The idle end of a long ball-screw axis has to be closed, and the screw's end supported without being held lengthwise. Heights are from the axis's base, sideways sizes from the screw's centre line. The screw, at height 38, carries a bearing 26 in diameter and 8 wide, and its end may lie up to 1.8 mm out of place along the axis. The aluminium body is a trough 140 wide, with a hollow cell 50 wide along one side whose end stays open. The trough's end has M4 threads at ±66, 53 and ±62, 6. At ±66, 41 it has a 4 mm dowel and a 4 mm diamond pin, which stand out 6. A stop post with an M4 stud stands 21 to one side of the screw and may be pushed with 540 N. The cover rests at height 80 on M4 screws at ±40, 8 beyond the body's end. Its edges, 54 to 57 either side of its middle, hang 3 below that. Two ribs, 7 to 12 either side of its middle, hang 13 below the same height. The need is 200 a year.

The bearing must be held sideways and left free endways. I bore a 26 mm seat 10.5 deep for a ring 8 wide, which leaves 2.5 behind it. That covers the 1.8 of scatter. It also covers the steel screw and aluminium body growing apart, about 0.3 mm over 20 K.

The plate is milled from 6061-T6, 16 thick, so 5.5 remains as a closed floor behind the bearing. Two slip-fit dowel holes centre the seat on the body, and four M4 screws hold the plate. The stop post pulls on those screws with 135 N each on average, and its own thread is 8 deep.

The top follows the cover. It has two lands at height 80 with the cover's threads, and between them a notch 40 wide down to 63, which clears the ribs by 4. Twelve millimetres of metal still lie between the notch and the bearing's bore.

The model, in CadQuery:

```python
"""X end plate."""

import cadquery as cq

PITCH = {4: 0.7}
CLEAR = {4: 4.5}
SLIP = 0.02
LEAD_IN = 0.5
FLOOR, SIDE_WALL, END_PLATE = 12, 8, 16
SPINE_CHANNEL = 20  # half the width of the notch that clears the ribs under the cover
WIDTH, WALL_TOP, HEIGHT, AXIS = 140, 63, 83, 38
COVER, COVER_V = 114, 40
IDLE_D, IDLE_W = 26, 8
END_FLOAT = 2.5  # the floating bearing stands this far off the floor of its seat
BUFFER_V, BUFFER_STUD = 21, 4

SIDES = (-1, 1)
ENDS = [(s * (WIDTH - SIDE_WALL) / 2, WALL_TOP - 10) for s in SIDES] + [(s * (WIDTH / 2 - 8), FLOOR / 2) for s in SIDES]
END_PINS = [(v, w - 12) for v, w in ENDS[:2]]

neck, shoulder, top = COVER - 8, HEIGHT - 9, HEIGHT - 3


def tapped(body, plane, points, size, depth):
    """Blind threads, with the tap drill three pitches deeper."""
    return (
        body.copyWorkplane(plane)
        .pushPoints(points)
        .hole(size, depth)
        .pushPoints(points)
        .hole(round(size - PITCH[size], 1), depth + 3 * PITCH[size])
    )


# the shouldered outline
plate = (
    cq.Workplane("XY")
    .box(END_PLATE, WIDTH, shoulder, centered=(False, True, False))
    .edges("|X and <Z")
    .fillet(1)
    .edges("|X and >Z")
    .fillet(4)
    .union(cq.Workplane("XY").box(END_PLATE, neck, top, centered=(False, True, False)))
)
notch = (
    cq.Workplane("XY", origin=(0, 0, WALL_TOP))
    .box(END_PLATE, 2 * SPINE_CHANNEL, 30, centered=(False, True, False))
    .edges("|X and <Z")
    .fillet(9)
)
plate = plate.cut(notch).translate((-END_PLATE, 0, 0))

# the cover's threads
plate = tapped(plate, cq.Workplane("XY", origin=(-END_PLATE / 2, 0, top)), [(0, s * COVER_V) for s in SIDES], 4, 9)

# a bored H7 seat with its lead-in, then the dowel and bolt holes
inner_face = cq.Workplane("YZ")
plate = (
    plate.copyWorkplane(inner_face)
    .pushPoints([(0, AXIS)])
    .hole(IDLE_D, IDLE_W + END_FLOAT)
    .faces(">X")
    .edges(cq.selectors.RadiusNthSelector(-1))
    .chamfer(LEAD_IN)
    .copyWorkplane(inner_face)
    .pushPoints(END_PINS)
    .hole(4 + SLIP, 8)
    .pushPoints(ENDS)
    .hole(CLEAR[4], END_PLATE)
)

result = tapped(plate, inner_face, [(BUFFER_V, AXIS)], BUFFER_STUD, 8)
```
